- Holds a potted motor controller in the underside of a drone's right wing, with its cooling fins out in the propeller's wash. The opening also gives access to its leads.
- Datum: the point on the lower surface at x 351 from the centre line and z 455 from the plane on which the drone's feet stand (the trailing edge is at z 48), 27 mm from the wing's middle plane. The surface there leans about 7° along the chord and 4° along the span.
- Skin: 1.15 mm, with an opening of 96 × 52 mm, long side spanwise.
- Ribs: faces at x 291 and x 411.
- Controller: a flat plate of 94 × 50 × 3 mm with four M3 screws on 84 × 38 mm; the fins stand outward. Behind the plate is a body of 74 × 40 × 15 mm. It goes in from below.
- The plate's seat lies 3.8 mm under the surface at the datum.
- Controller mass 0.15 kg; water and air on both sides.
- 25 a year.

A flat heat sink has to sit in a curved, leaning skin. The frame makes the change: one side follows the skin, the other gives a flat seat 3.8 mm deep. That shape, 25 times a year, points to sintered PA12.

The flange is 2.5 mm thick and bonded on the skin with 0.2 mm of epoxy. It spans the 120 mm between the ribs, less 0.1 mm of glue at each end, and is bonded to both, so the opening's edges are tied across the bay. Along the chord it reaches 8 mm past the pocket.

The pocket is 96 × 52 mm, 1 mm larger than the plate on every side. Inside it an opening of 75 × 41 mm lets the body and its leads through and leaves a ledge under the plate's edge. Four bosses of 8 mm reach 7 mm behind the seat for the M3 inserts, so the controller can be changed from below without opening the wing.

The model, in FreeCAD:

```python
"""Right controller frame, drawn in its place in the wing.

x runs outboard from the centre line, y from the wing's middle plane toward the lower side, z from the plane of the feet toward the nose.
The brief's datum lies at about (351, 27, 455).
"""

import math
import FreeCAD as App
import Part
from FreeCAD import Vector

EDGE = [(0, 809, 6), (66, 809, 6), (76, 808, 5), (85, 803, 3.8), (93, 794, 2.8), (98, 779, 2.3), (101, 750, 2.1), (111, 704, 1.9), (132, 659, 1.8),
        (175, 607, 1.8), (230, 570, 1.9), (285, 550, 2), (399, 512, 2), (655, 426, 2), (912, 339, 2)]  # x, leading edge z, fullness of the nose
CREST = [(0, 450, 72), (60, 450, 72), (90, 447, 68), (140, 437, 55), (200, 420, 43), (280, 395, 35), (453, 355, 28), (700, 300, 22.5), (912, 255, 18.5)]  # x, crest z, half thickness
TAIL_Z, TAIL_H = 48, 1.6  # trailing edge, left open as a drain
COVE_Z, COVE_H = 183, 15  # edge of the elevon bays
WEDGE_Z = 210  # behind it the section is a plain wedge
CHORD_STEPS = (0, 0.04, 0.09, 0.16, 0.25, 0.36, 0.5, 0.66, 0.83, 1, 1.15, 1.35, 1.55, 1.75, 1.9, 2, 2.15, 2.4, 2.7, 3)  # 0 leading edge, 1 crest, 2 wedge, 3 trailing edge
SKIN = 1.15
BOND = 0.2
UNDER = SKIN + BOND  # depth of all that is bonded under a skin
CORNER = 3  # in routed openings
FAR = 200  # through cuts
RIB_T = 2
BAY_X, DUCT_RIB_X = 290, 412
RIB_SIDE = RIB_T / 2 + BOND / 2  # from a rib's middle to what is bonded on it
FRAME_T = 2.5
LEDGE = 8
AIR_ESC, AIR_ESC_AT, AIR_ESC_SEAT, AIR_ESC_PLAY = (74, 40, 15), (351, 455), 3.8, 1
HEAT_SINK = (94, 50, 3)
SINK_HOLES = (84, 38)
SIDES = (-1, 1)
Z = Vector(0, 0, 1)


def smooth(rows, at):
    """The rows' values at that place, on curves that pass through them and never overshoot."""
    k = min(max(sum(r[0] <= at for r in rows) - 1, 0), len(rows) - 2)

    def slope(i, c):
        p, q = ((rows[j + 1][c] - rows[j][c]) / (rows[j + 1][0] - rows[j][0]) for j in (max(i - 1, 0), min(i, len(rows) - 2)))
        return 2 * p * q / (p + q) if p * q > 0 else 0

    h = rows[k + 1][0] - rows[k][0]
    return [ease((at - rows[k][0]) / h, rows[k][c], h * slope(k, c), rows[k + 1][c], h * slope(k + 1, c)) for c in range(1, len(rows[0]))]


def ease(t, a, rise_a, b, rise_b):
    return (1 + 2 * t) * (1 - t) ** 2 * a + t * (1 - t) ** 2 * rise_a + t * t * (3 - 2 * t) * b + t * t * (t - 1) * rise_b


def station(x):
    return (*smooth(EDGE, x), *smooth(CREST, x))


MID_WING = (252, 278, 306, 338, 370, 402, 438, 478, 522, 574)


def airfoil(x, z):
    """An elliptic nose, a smooth run from the crest, and the wedge."""
    edge, full, crest, half = station(x)
    wedge = (COVE_H - TAIL_H) / (COVE_Z - TAIL_Z)
    if z >= crest:
        return half * math.sqrt(max(1 - ((z - crest) / (edge - crest)) ** full, 0))
    if z <= WEDGE_Z:
        return TAIL_H + wedge * (z - TAIL_Z)
    return ease((z - WEDGE_Z) / (crest - WEDGE_Z), airfoil(x, WEDGE_Z), (crest - WEDGE_Z) * wedge, half, 0)


def spot(x, u):
    edge, _, crest, _ = station(x)
    if u <= 1:
        z = crest + (edge - crest) * math.cos(u * math.pi / 2)
    elif u <= 2:
        z = crest - (crest - WEDGE_Z) * (u - 1)
    else:
        z = WEDGE_Z - (WEDGE_Z - TAIL_Z) * (u - 2)
    return Vector(x, -math.copysign(airfoil(x, z), u), z)


def chord(x, depth, flat):
    """The upper surface at one station, sunk by depth; flat keeps the points in the station's plane."""
    points = []
    for u in CHORD_STEPS:
        at = x
        for _ in range(5 if flat else 1):
            inward = (spot(at + 0.01, u) - spot(at - 0.01, u)).cross(spot(at, u + 1e-4) - spot(at, u - 1e-4))
            inward.normalize()
            p = spot(at, u) + inward * depth
            at += x - p.x
        points.append(Vector(x if flat else p.x, p.y, p.z))
    return points


def curve(points):
    spline = Part.BSplineCurve()
    spline.interpolate(Points=points, Parameters=[float(u) for u in CHORD_STEPS])
    return spline.toShape()


def layer(top, bottom):
    """A shell that follows the lower surface between two depths."""
    wires = []
    for x in MID_WING:
        a, b = (chord(x, depth, x in (MID_WING[0], MID_WING[-1])) for depth in (top, bottom))
        wires.append(Part.Wire([curve(a), Part.makeLine(a[-1], b[-1]), curve(b), Part.makeLine(b[0], a[0])]))
    return Part.makeLoft(wires, True, False, False, 8).mirror(Vector(0, 0, 0), Vector(0, 1, 0))


def air_esc_place():
    """The seat of an air controller's heat sink in the lower skin, with its z pointing out."""
    x, z = AIR_ESC_AT
    out = Vector(airfoil(x - 0.5, z) - airfoil(x + 0.5, z), 1, airfoil(x, z - 0.5) - airfoil(x, z + 0.5))
    out.normalize()
    across = out.cross(Z)
    across.normalize()
    return App.Placement(Vector(x, airfoil(x, z), z) - out * AIR_ESC_SEAT, App.Rotation(across, out.cross(across), out, "ZXY"))


def rounded_block(place, size, corner, start, end):
    """A block with rounded corners, centred on the z of the place."""
    box = Part.makeBox(size[0], size[1], end - start, Vector(-size[0] / 2, -size[1] / 2, start))
    upright = [e for e in box.Edges if e.BoundBox.XLength < 0.01 and e.BoundBox.YLength < 0.01]
    return box.makeFillet(corner, upright).transformed(place.toMatrix())


def pegs(place, d, start, end):
    """A cylinder at each screw of the heat sink."""
    return [Part.makeCylinder(d / 2, end - start, Vector(a * SINK_HOLES[0] / 2, b * SINK_HOLES[1] / 2, start)).transformed(place.toMatrix())
            for a in SIDES for b in SIDES]


def make_right_controller_frame():
    """Bonded on the lower skin and between two ribs, it frames the opening through which the controller and its leads are reached"""
    place, pocket = air_esc_place(), [v + 2 * AIR_ESC_PLAY for v in HEAT_SINK[:2]]
    width, length = DUCT_RIB_X - BAY_X - 2 * RIB_SIDE, pocket[1] + 2 * LEDGE
    bay = Part.makeBox(width, 2 * FAR, length, Vector(BAY_X + RIB_SIDE, -FAR, AIR_ESC_AT[1] - length / 2))
    ledge = layer(UNDER, UNDER + FRAME_T).common(bay)

    # the pocket's walls and floor end within the ledge's thickness
    tray = rounded_block(place, [v + 2 * FRAME_T for v in pocket], CORNER + FRAME_T, -FRAME_T, AIR_ESC_SEAT)
    tray = tray.cut(layer(-8, UNDER + FRAME_T / 2))
    frame = ledge.fuse([tray] + pegs(place, 8, -7, -FRAME_T / 2)).removeSplitter()

    frame = frame.cut(rounded_block(place, pocket, CORNER, 0, AIR_ESC[2]))
    frame = frame.cut(rounded_block(place, [v + AIR_ESC_PLAY for v in AIR_ESC[:2]], CORNER, -AIR_ESC[2], 0))
    return frame.cut(pegs(place, 4, -8, 0.5)).removeSplitter()


result = make_right_controller_frame()
Part.show(result)
```
